Dust and hair must stay out of the gearbox above a robot's side brush. The brush's upright plastic shaft leaves the chassis through a 10.6 mm hole, and is 9.7 mm across just below it, with a slight taper.

Design the seal for this gap. It can use the flat underside of the chassis round the hole. There is 4 mm of height below that face and a clear circle of 22 mm about the shaft.

The shaft turns at 160 rpm with only 0.155 N m to spare for brush and seal together, so drag must be low. Floors are damp at times, and the gears and the shaft's bearing surface above the hole are greased. The yearly need is 300,000.

A moulded lip seal would work, but at a rubbing speed of 9.7 x 3.14 x 160 / 60 = 81 mm/s a flat wiper is enough, and a steel-rule die cuts it from sheet at very little cost. EPDM stands damp and stays flexible. Mineral oil swells it, though, and grease can creep down the shaft, so the ring must be cut from nitrile rubber (NBR) instead, which stands both damp and grease.

The ring is 1 mm thick, 18 mm outside and 9.1 mm inside. It grips the 9.7 mm shaft by 0.3 mm all round, enough to touch everywhere without a heavy squeeze.

Only the outer half of its width is glued to the chassis. The inner half stays free, so the lip bends along the shaft instead of being crushed against it, which keeps the drag down.

The model, in FreeCAD:

```python
"""Brush seal."""

import FreeCAD as App
import Part
from FreeCAD import Vector

SOCKET_D = 10
SEAL_GRIP = 0.9


def ring(outer, inner, z0, z1):
    base = Vector(0, 0, z0)
    return Part.makeCylinder(outer / 2, z1 - z0, base).cut(Part.makeCylinder(inner / 2, z1 - z0, base))


shaft = SOCKET_D

part = ring(shaft + 8, shaft - SEAL_GRIP, 0, 1)

result = part
Part.show(result)
```
